A furnace for silicon wafers is drawn off by two of the site's 127 mm extraction ducts, one over its gas cabinet and one over its heater, and each duct needs a spigot on the sheet roof, round an opening of 123 mm. On the gas cabinet a 6.35 mm sensing tube rises on the spigot's axis to 27 mm above the roof, and its end must stay within the spigot to read the suction there. The ducts hang from the building, so the spigot carries only the pull of fitting them; it meets room air and warm air from round the heater, and 300 are needed a year.

The site's duct sets the outside at 127 mm. The rest is a plain ring, so I saw it from stainless tube and weld it to the roof. Stainless needs no paint, which would scrape off as a duct is pushed on and pulled off. It is passivated.

With a 2 mm wall the bore is 123 mm, the same as the roof's opening. The ring therefore stands with its whole wall on the sheet, and there is no step in the air's way.

It is 30 mm high. That covers the end of the sensing tube by 3 mm and leaves a straight length for the duct and its clamp.

I add no bead or flange. The duct's weight hangs elsewhere, and a plain end can be sawn in one cut. The same ring serves both roofs.

The model, in OpenSCAD:

```openscad
// Extraction collar.

$fn = 256;

COLLAR_D = 127;
COLLAR_WALL = 2;
COLLAR_HIGH = 30;

eps = 0.01;

difference() {
    cylinder(d = COLLAR_D, h = COLLAR_HIGH);
    translate([0, 0, -eps])
        cylinder(d = COLLAR_D - 2 * COLLAR_WALL, h = COLLAR_HIGH + 2 * eps);
}
```
